In a small robot joint, the arm's cable runs through the middle of a rotor that spins at about 3000 rpm. One part must guard the cable and also carry the joint's angle back to an encoder behind the motor. The datum is the reducer's output face.

- Reducer: eight M3 threads on a 34 mm circle; a centring recess 23 mm across and 2 deep; a hole for a 4 mm h8 dowel at radius 17, midway between two threads.
- The arm link bolts on in front through the same pattern, with a 23 mm centring bore and a dowel hole.
- Encoder ring: bore 12, 2 mm thick, glued on; its rear face is 84.9 mm behind the datum.
- The spinning bore is 14 mm.
- The cable's contacts need a 9 mm passage.
- Peak torque is 36 N m.
- The dowel must never be hammered against the reducer's bearing.
- 1200 a year.

The torque need not go through the long part. I clamp a 3 mm flange, 45 mm across, between reducer and link, and the load passes straight through it. The tube behind carries only the encoder ring, so aluminium does.

The tube has a 9.5 mm bore and is 12.75 mm outside, which leaves 0.6 mm to the spinning bore. Its last 2 mm are turned to 11.95 for the glued ring. The whole shaft is 90.9 mm long and slender, so it is drilled first and turned from bar on the tailstock. Sharp mouths on the bore would chafe the cable as the joint turns, so each is rounded to a radius of 0.5 mm; at the ring's seat, where the wall is 1.2 mm, that still leaves 0.7 mm of flat end.

The dowel's hole is 3.96 mm. The dowel is pressed into the flange on the bench, then slides into reducer and link, so no blow reaches the bearing.

Spigot and dowel enter the reducer together. The spigot is therefore 22.92 mm, with 0.08 of play. The pilot for the link is closer, at 22.96 mm and 3 high.

CAD program (CadQuery, mm):

```python
"""Output shaft 14. The reducer's output face, the datum, is at z = 19; +z points to the link."""

import math
import cadquery as cq

OUTPUT_FLANGE = 3
PILOT_HIGH = 3
PRELOAD_HIGH = 1.2
CASING_SHOULDER = 1
HUB_GAP = 0.7
HUB_LONG = 7
ENCODER_THICK = 2
DOWEL_PRESS = 0.04
SHAFT_PILOT_PLAY = 0.08
SLIP = 0.04
GLUE = 0.05
MOUTH_ROUND = 0.5  # the cable rubs on the bore's ends as the joint turns
CLEAR = {2.5: 2.7, 3: 3.4, 4: 4.5, 5: 5.5, 6: 6.6, 8: 9}

# Small rear
tube, bore = 12, 9.5

# Size 14
out_z, shaft = 19, 18
out_d, out_circle, out_screws, out_screw = 45, 34, 8, 3
input_end = -32.5
stack, coil, coil_gap = 8, 4, 1.5
bearing = (25, 32, 4)
dowel = (4, 12, 4)

# The places along the axis, worked out from the reducer, motor and bearing
collar_end = input_end - 2
stack_front = collar_end - 2
stack_rear = stack_front - stack
wall_front = stack_rear - coil - coil_gap
spring_seat = wall_front - bearing[2] - PRELOAD_HIGH
wall_rear = spring_seat - CASING_SHOULDER
hub_front = wall_rear - HUB_GAP
hub_rear = hub_front - HUB_LONG
encoder_face = hub_rear - ENCODER_THICK
link_face = out_z + OUTPUT_FLANGE
pilot = shaft + 5
dowel_at = out_circle / 2, 180 / out_screws  # radius and angle: midway between two screws


def polar(r, angle):
    return r * math.cos(math.radians(angle)), r * math.sin(math.radians(angle))


def output_shaft_profile():
    """The half section that the shaft is revolved from: points (radius, z)."""
    tube_r, bore_r, pilot_r, top = (tube - GLUE) / 2, bore / 2, (pilot - SLIP) / 2, link_face + PILOT_HIGH
    spigot = (pilot - SHAFT_PILOT_PLAY) / 2
    return [
        (bore_r, top),
        (pilot_r - 0.5, top),
        (pilot_r, top - 0.5),
        (pilot_r, link_face),
        (out_d / 2, link_face),
        (out_d / 2, out_z),
        (spigot, out_z),
        (spigot, out_z - 1.2),
        (spigot - 0.3, out_z - 1.5),
        (tube_r + 0.4, out_z - 1.5),
        (tube_r + 0.4, encoder_face + 2),
        (tube_r, encoder_face + 2),
        (tube_r, encoder_face),
        (bore_r, encoder_face),
    ]


flange_plane = cq.Workplane("XY", origin=(0, 0, out_z))

screw_holes = (
    flange_plane.polarArray(out_circle / 2, 0, 360, out_screws)
    .circle(CLEAR[out_screw] / 2)
    .extrude(OUTPUT_FLANGE)
)
dowel_hole = (
    flange_plane.moveTo(*polar(*dowel_at))
    .circle((dowel[0] - DOWEL_PRESS) / 2)
    .extrude(OUTPUT_FLANGE)
)

result = (
    cq.Workplane("XZ")
    .polyline(output_shaft_profile())
    .close()
    .revolve(360, (0, 0, 0), (0, 1, 0))
    .edges("%CIRCLE")
    .filter(lambda e: e.radius() < bore / 2 + 0.1)
    .fillet(MOUTH_ROUND)  # both mouths of the bore
    .cut(screw_holes)
    .cut(dowel_hole)
)
```
